Main body of a bench centrifuge; 20,000 a year. Datum: rotor axis, z up from the bench, front +y.
- Carries a vibrating motor unit on four cushions (6 mm bore, 9.4 high when fitted, tops at z 50.7) at x ±34, y ±13. The unit passes up through the deck and needs 20 mm radius. A 59 mm wide cover, screwed to its top afterwards, roofs the opening; the cover's rim is at z 54.2.
- Lid: turns on two 2 mm pins at y -80.5, z 53, from x ±9.5 to ±45.5. Two torsion springs round the pins, 4.3 mm across and 13.3 long, push it open.
- Holds the lid's 16 mm wide bead (inner edge y 69.4, top z 44.8). One finger frees it, target 3 to 10 N.
- Lid switch 13.3 x 5.3 x 7 at x 39.2, y -64.5, underside z 38.5, pressed by a 2 mm fin at x 35.2.
- Rear: snap-in switch for a 19.2 x 13 hole in a 1.5 mm panel; jack 9 x 11 at x 15, z 29.7, on a circuit board with its top at z 36.8 and screws at (24, -73), (5, -27) and (41.5, -27).
- Base screws at z 39: x ±52, y -48 and x ±38, y 46. Every screw into this body is a 2.9 x 9.5 tapping screw.
- Spills must stay off the motor. Wiped with 70% ethanol.

So many mounts in one body point to an injection moulding. ABS is tough, and springy enough for a moulded latch. The wall is 2.3 mm, and the sides taper 6.5 degrees, which also frees the tool. The rear panel is 1.5 mm to suit the snap-in switch and leave the springs room.

The deck is a dish. A collar round the 43 mm motor opening stands 1.5 mm above the outer deck, so a full dish spills outward. Cored 6 mm posts carry the cushions.

The latch is a tongue between two round-ended slits, 22.2 mm wide and 0.9 thick. Its barb overlaps the bead by 0.6 mm. Pressing the paddle swings the barb inward, and the notch floor, about 1.5 mm under the paddle, stops it. Release comes at an estimated 2.5 N, a little under target, because a stiffer tongue would strain the ABS more.

Hollow knuckles hold the pins and house the springs. A cradle holds the lid switch, and one of its walls runs on beside the fin's slot to lead drips down.

CAD program (CadQuery, mm):

```python
"""Housing."""

import math
import cadquery as cq

WALL = 2.3
SKIRT_Z, LEDGE_Z, DISH_Z, DECK_Z = 10, 49.5, 53, 57
LEDGE_R, TAPER = 72, 6.5
CORNER_X, CORNER_Y, CORNER_R = 42, -76, 8.5
DISH_R, DISH_RIM_R, DECK_R, RISER_R = 48, 54, 66, 67.3
PANEL_HALF, PANEL_DRAFT = 33.5, 0.7
PANEL_T = 1.5  # thinner than the wall, so that the lid springs pass up behind it
PANEL_Z, ROCKER_X, JACK_X = 29.7, -12.5, 15
ROCKER_CUTOUT = (19.2, 13)  # for the 21 x 15 snap-in rocker
OPENING_R, COLLAR_R, COLLAR_Z = 21.5, 23, DECK_Z + 1.5  # the collar round the motor stands above the deck, so a full dish runs off outward
BOSS_D = 6
PILOT_D = 2.4
HINGE_Y, HINGE_Z, KNUCKLE_R = -80.5, 53, 3.5
KNUCKLE_IN, KNUCKLE_OUT, KNUCKLE_CHEEK = 14, 33.3, 2.5
KNUCKLE_X = (KNUCKLE_IN + KNUCKLE_OUT) / 2
PIN_SEAT_D = 1.98
FIN_X = 35.2
FIN_T = 2
FIN_TOE_Y, FIN_TOE_Z = HINGE_Y + 16, 46.5  # where the fin presses the lid switch
SPRING_DIP = 4
SPRING_COILS = 15
SPRING_PITCH = 0.82
SPRING_WRAP = 360 * SPRING_COILS + 90 + SPRING_DIP - PANEL_DRAFT
SPRING_L = SPRING_PITCH * SPRING_WRAP / 360
SPRING_LEGS = [(side * KNUCKLE_X + SPRING_L / 2, 0) for side in (-1, 1)]
NOTCH_HALF, NOTCH_FLARE = 12.3, 16
TONGUE_HALF, TONGUE_Y, TONGUE_TOP_Y, TONGUE_T, SLIT_Z = 11.1, 66.5, 65, 0.9, 55.9
RELIEF_Y, RELIEF_HALF, RELIEF_Z = 55, 13, DECK_Z - 1.7  # the deck is a little thinner behind the tongue and bends with it
TONGUE_FILLET = 0.8  # at the deck and at the barb
PADDLE_Y, PADDLE_Z, PADDLE_T, PADDLE_GAP = 82.5, 43.3, 2, 1.45
NOTCH_Z = PADDLE_Z - PADDLE_T - PADDLE_GAP  # the notch's floor is the paddle's stop
CATCH_HALF, CATCH_Z, BEAD_Y = 8, 45.5, 69.4  # the bead lies under the lid's rim, so the wall above it stays even
BARB_Y = BEAD_Y + 0.6  # the paddle draws it back 1
TAIL_Z = HINGE_Z + KNUCKLE_R
LIP_Z = 44.1
TOWERS, TOWER_Z = [(-52, -48), (52, -48), (-38, 46), (38, 46)], 39
MOUNT_X, MOUNT_Y = 34, 13
MOUNTS = [(x, y) for x in (-MOUNT_X, MOUNT_X) for y in (-MOUNT_Y, MOUNT_Y)]
GROMMET_H = 10
SQUEEZE = 0.3
MOUNT_Z = DISH_Z - WALL - GROMMET_H + 2 * SQUEEZE
BOARD_T = 1.6
BOARD_X, BOARD_Y = 23, -51.5
BOARD_HOLES = [(-1, -21.5), (18, 24.5), (-18.5, 24.5)]
JACK_W = 9
JACK_H = 11
BOARD_Z = PANEL_Z + JACK_H / 2 + BOARD_T
BOARD_POSTS = [(BOARD_X - x, BOARD_Y + y) for x, y in BOARD_HOLES]
SWITCH_L = 13.3
SWITCH_W = 5.3
SWITCH_H = 7
PLUNGER_X = 4
PLUNGER_PROUD = 1
SWITCH_X, SWITCH_Z = FIN_X + PLUNGER_X, FIN_TOE_Z - PLUNGER_PROUD - SWITCH_H
SWITCH_SCREW, CRADLE_T = (SWITCH_X + 2.3, FIN_TOE_Y - 6.6), 1.4


def tan(degrees):
    return math.tan(math.radians(degrees))


def outline(points):
    """A face through (u, v) or (u, v, corner radius)."""
    face = cq.Face.makeFromWires(cq.Wire.makePolygon([cq.Vector(p[0], p[1]) for p in points], close=True))
    for u, v, radius in (p for p in points if len(p) == 3):
        corner = min(face.Vertices(), key=lambda vertex: (vertex.Center() - cq.Vector(u, v)).Length)
        face = face.fillet2D(radius, [corner])
    return face


def mirrored(half):
    """The corners of a symmetric outline, from its right half."""
    return half + [(-p[0], *p[1:]) for p in reversed(half)]


def turned(points):
    """A body of revolution about z through (r, z)."""
    face = outline(points).rotate(cq.Vector(0, 0, 0), cq.Vector(1, 0, 0), 90)
    return cq.Workplane(obj=cq.Solid.revolve(face, 360, cq.Vector(0, 0, 0), cq.Vector(0, 0, 1)))


def drawn(face, plane, start, end, draft=0):
    """A prism of this face along the plane's normal, narrowing from start to end."""
    body = cq.Solid.extrudeLinear(face, face.normalAt() * abs(end - start), draft)
    if (body.Center().z > 0) != (end > start):
        body = body.mirror("XY")
    return cq.Workplane(obj=body.moved(cq.Location(cq.Plane.named(plane)) * cq.Location(cq.Vector(0, 0, start))))


def rectangle(u0, u1, v0, v1):
    return outline([(u0, v0), (u1, v0), (u1, v1), (u0, v1)])


def plan(front_r, corner_r):
    """Round in front, with tangent flanks that run back to two round corners."""
    angle = math.atan2(CORNER_Y, CORNER_X) + math.acos((front_r - corner_r) / math.hypot(CORNER_X, CORNER_Y))
    middle = (angle - math.pi / 2) / 2
    from_x, from_y = front_r * math.cos(angle), front_r * math.sin(angle)
    to_x, to_y = CORNER_X + corner_r * math.cos(angle), CORNER_Y + corner_r * math.sin(angle)
    mid_x, mid_y = CORNER_X + corner_r * math.cos(middle), CORNER_Y + corner_r * math.sin(middle)
    wire = (
        cq.Workplane("XY")
        .moveTo(from_x, from_y)
        .threePointArc((0, front_r), (-from_x, from_y))
        .lineTo(-to_x, to_y)
        .threePointArc((-mid_x, mid_y), (-CORNER_X, CORNER_Y - corner_r))
        .lineTo(CORNER_X, CORNER_Y - corner_r)
        .threePointArc((mid_x, mid_y), (to_x, to_y))
        .close()
        .val()
    )
    return cq.Face.makeFromWires(wire)


def panel_y(z):
    return HINGE_Y - KNUCKLE_R - (HINGE_Z - z) * tan(PANEL_DRAFT)


def skirt(inset, bottom, top):
    """The tapered body with its sunk rear panel, inset from the outside."""
    grow = (LEDGE_Z - bottom) * tan(TAPER) - inset
    half, rear = PANEL_HALF + 0.7 * inset, panel_y(top) + inset * PANEL_T / WALL
    body = drawn(plan(LEDGE_R + grow, CORNER_R + grow), "XY", bottom, top, TAPER)
    if not inset:
        body = body.faces(">Z").edges().fillet(0.4)
    return body.cut(drawn(outline(mirrored([(half + 4, rear - 10), (half, rear)])), "XY", top, bottom, PANEL_DRAFT))


def knuckle_band(grow, level, draft):
    """The width of one housing knuckle, grown by so much at this level."""
    grow += (level - 46) * tan(draft)
    return drawn(rectangle(KNUCKLE_IN - grow, KNUCKLE_OUT + grow, -130, -50), "XY", 46, 60, draft)


def housing_body(inset):
    """Skirt and dished deck as one solid; inset by WALL it is the room inside."""
    ledge = LEDGE_Z - inset
    return skirt(inset, SKIRT_Z - inset, ledge).union(
        turned([(0, ledge - 1), (RISER_R + 1, ledge - 1), (RISER_R + 1, ledge), (RISER_R - 0.85 * inset, ledge, 0.6), (DECK_R - 0.85 * inset, DECK_Z - inset, 1.5 - 0.4 * inset),
                (DISH_RIM_R + 0.3 * inset, DECK_Z - inset, 2), (DISH_R + 0.3 * inset, DISH_Z - inset, 2), (0, DISH_Z - inset)]))


def knuckle_pockets():
    """Cores out each knuckle's platform, and the room for its spring."""
    front, top = HINGE_Y + KNUCKLE_R - 0.9, TAIL_Z - 1.3
    return (
        drawn(outline([(panel_y(46) + PANEL_T, 46), (-55, 46), (-55.2, HINGE_Z - WALL), (front + 0.05, HINGE_Z - WALL), (front - 0.05, top, 2.2), (panel_y(top) + PANEL_T, top, 2.2)]), "YZ", 0, 40)
        .intersect(knuckle_band(-KNUCKLE_CHEEK, 46, 1))
        .mirror("YZ", union=True)
    )


def latch_slits():
    """Two round-ended slits free the tongue."""
    r = (NOTCH_HALF - TONGUE_HALF) / 2 - 0.02
    return drawn(outline([(TONGUE_HALF, NOTCH_Z), (NOTCH_HALF, NOTCH_Z), (NOTCH_HALF, SLIT_Z, r), (TONGUE_HALF, SLIT_Z, r)]), "XZ", -100, -60).mirror("YZ", union=True)


def latch_notch():
    """The notch for paddle and lip, and the room for the tongue."""
    return (
        drawn(outline(mirrored([(NOTCH_HALF, NOTCH_Z), (NOTCH_HALF, LIP_Z), (NOTCH_FLARE + 0.8, LEDGE_Z + 1)])), "XZ", -100, -60)
        .cut(turned([(0, 30), (RISER_R + 0.3, 30), (RISER_R + 0.3, DECK_Z), (0, DECK_Z)]))
        .union(latch_slits())
        .union(drawn(rectangle(-TONGUE_HALF, TONGUE_HALF, NOTCH_Z, SLIT_Z - 1.4), "XZ", -100, -60))
    )


def latch_relief():
    under, thin = DECK_Z - WALL, RELIEF_Z
    return turned([(RELIEF_Y - 0.5, under - 0.5), (DECK_R - 1.7, under - 0.5), (DECK_R - 1.8, thin, 0.5), (RELIEF_Y + 1.5, thin)]).intersect(
        drawn(outline(mirrored([(RELIEF_HALF + 3, under - 1), (RELIEF_HALF, thin + 0.1)])), "XZ", -100, 0))


def fin_slot():
    return drawn(rectangle(FIN_X - FIN_T / 2 - 0.6, FIN_X + FIN_T / 2 + 0.6, HINGE_Y, FIN_TOE_Y + 2.5), "XY", SWITCH_Z, LEDGE_Z + 0.1, 0.6)


def switch_cradle():
    """Walls and two shoulders for the lid switch. One wall runs on beside the fin's slot, and leads drips past the board."""
    x0, x1, y0, y1 = SWITCH_X - SWITCH_L / 2 - 0.15, SWITCH_X + SWITCH_L / 2 + 0.15, FIN_TOE_Y - SWITCH_W / 2 - 0.15, FIN_TOE_Y + SWITCH_W / 2 + 0.15
    t, ceiling, rear = CRADLE_T, LEDGE_Z - WALL, HINGE_Y - 2.8
    return (
        drawn(outline([(x0 - t, rear), (x0 + 0.1, rear), (x0 + 0.1, y0 - t), (x1 + t, y0 - t), (x1 + t, y1 + t), (x0 - t, y1 + t)]), "XY", ceiling + 0.5, SWITCH_Z + 1, 0.6)
        .union(boss(BOSS_D, SWITCH_Z, ceiling + 0.8, ceiling + 0.4).translate((*SWITCH_SCREW, 0)))
        .cut(drawn(rectangle(x0, x1, y0, y1), "XY", SWITCH_Z, SWITCH_Z + SWITCH_H, 0.6))
        .cut(drawn(rectangle(FIN_X, x1 - 1.3, y0 + 0.2, y1 - 0.2), "XY", SWITCH_Z, ceiling + 1, 0.6))
    )


def rear_windows():
    return (
        cq.Workplane("XZ", origin=(0, panel_y(PANEL_Z) + PANEL_T + 0.5, 0))
        .moveTo(ROCKER_X, PANEL_Z)
        .rect(*ROCKER_CUTOUT)
        .moveTo(JACK_X, PANEL_Z)
        .rect(JACK_W + 0.5, JACK_H + 0.5)
        .extrude(40)
    )


def pin_hole(diameter, start, end):
    return cq.Workplane("YZ", origin=(start, HINGE_Y, HINGE_Z)).circle(diameter / 2).extrude(end - start)


def boss(diameter, end, root, floor):
    """A screw boss that hangs from root down to end, cored up to floor."""
    return turned([(PILOT_D / 2 + 0.3, end), (diameter / 2, end), (diameter / 2 + (root - end) * tan(0.6), root), (0, root),
                   (0, floor), (PILOT_D / 2 - (floor - end) * tan(0.55), floor), (PILOT_D / 2, end + 0.5)])


def make_knuckles():
    front = HINGE_Y + KNUCKLE_R
    knuckles = (
        drawn(outline([(panel_y(48), 48), (-55, 48), (-55, HINGE_Z), (front, HINGE_Z), (front - 0.1, TAIL_Z, 3.2), (panel_y(TAIL_Z), TAIL_Z, 3.2)]), "YZ", 0, 40)
        .intersect(knuckle_band(0, LEDGE_Z, 1))
        .cut(cq.Workplane("XY").box(13, 2, 0.8).translate((KNUCKLE_X, HINGE_Y, TAIL_Z)))
        .mirror("YZ", union=True)
    )
    slit = drawn(rectangle(-0.75, 0.75, HINGE_Y - 2.4, front + 1), "XY", TAIL_Z + 0.1, HINGE_Z + 0.6, 1)
    for x, y in SPRING_LEGS:  # slits in which the springs' legs swing
        knuckles = knuckles.cut(slit.translate((x, y, 0)))
    return knuckles


def make_tongue(root_half, root_y):
    # flat, thin down to the barb and stiff below, so that the paddle swings the barb
    t, knee = TONGUE_T, CATCH_Z + 1.5
    return (
        drawn(outline([(TONGUE_Y - t + 0.1, PADDLE_Z - PADDLE_T, 1), (PADDLE_Y, PADDLE_Z - PADDLE_T + 0.2, 0.6), (PADDLE_Y, PADDLE_Z - 0.2, 0.6), (TONGUE_Y + 0.6, PADDLE_Z, 0.6),
                       (TONGUE_Y + 0.6, CATCH_Z), (TONGUE_Y, knee), (TONGUE_TOP_Y, DECK_Z, 1.6), (root_y, DECK_Z), (root_y, RELIEF_Z),
                       (TONGUE_TOP_Y - t + 0.25, RELIEF_Z, TONGUE_FILLET), (TONGUE_Y - t, knee)]), "YZ", -root_half, root_half)
        .intersect(drawn(outline(mirrored([(NOTCH_HALF, 55), (NOTCH_HALF, 68), (TONGUE_HALF - 0.1, 69), (TONGUE_HALF - 1, PADDLE_Y + 0.2, 5)])), "XY", 40, 60))
        .union(drawn(outline([(TONGUE_Y - 0.2, CATCH_Z - 0.6), (BARB_Y, CATCH_Z + 0.2), (BARB_Y, CATCH_Z + 0.5), (BARB_Y - 1.2, CATCH_Z + 2), (TONGUE_Y - 0.4, CATCH_Z + 2.2)]), "YZ", -CATCH_HALF, CATCH_HALF))
        .edges("|X")
        .edges(cq.selectors.NearestToPointSelector((0, TONGUE_Y, CATCH_Z + 2.2)))
        .fillet(TONGUE_FILLET)
        .cut(latch_slits())
    )


def make_housing():
    under_dish, root_half, root_y = DISH_Z - WALL, (TONGUE_HALF + NOTCH_HALF) / 2, TONGUE_TOP_Y - 4
    housing = (
        housing_body(0)
        .union(make_knuckles())
        .union(turned([(0, DISH_Z - 1), (COLLAR_R + 0.15, DISH_Z - 1), (COLLAR_R, COLLAR_Z), (0, COLLAR_Z)]))
        .cut(housing_body(WALL))
        .cut(knuckle_pockets())
        .cut(latch_notch())
        .cut(latch_relief())
        .cut(rear_windows())
        .cut(turned([(0, under_dish - 1), (OPENING_R + 0.15, under_dish - 1), (OPENING_R, COLLAR_Z), (0, COLLAR_Z)]))
        .cut(drawn(rectangle(-root_half, root_half, root_y + 0.5, DECK_R + 2), "XY", LEDGE_Z, DECK_Z))
        .union(make_tongue(root_half, root_y))
        .union(switch_cradle())
        .cut(fin_slot())
        .cut(pin_hole(PIN_SEAT_D, -KNUCKLE_OUT - 1, KNUCKLE_OUT + 1))
    )
    for places, end, root, floor in (
        (MOUNTS, MOUNT_Z, under_dish + 0.5, under_dish),
        (BOARD_POSTS, BOARD_Z, under_dish + 1, under_dish - 0.2),
        (TOWERS[:2], TOWER_Z, LEDGE_Z - WALL + 0.5, LEDGE_Z - WALL - 0.1),
        (TOWERS[2:], TOWER_Z, DECK_Z - WALL + 0.5, DECK_Z - WALL - 0.1),
    ):
        for x, y in places:
            housing = housing.union(boss(BOSS_D, end, root, floor).translate((x, y, 0)))
    return housing


result = make_housing()
```
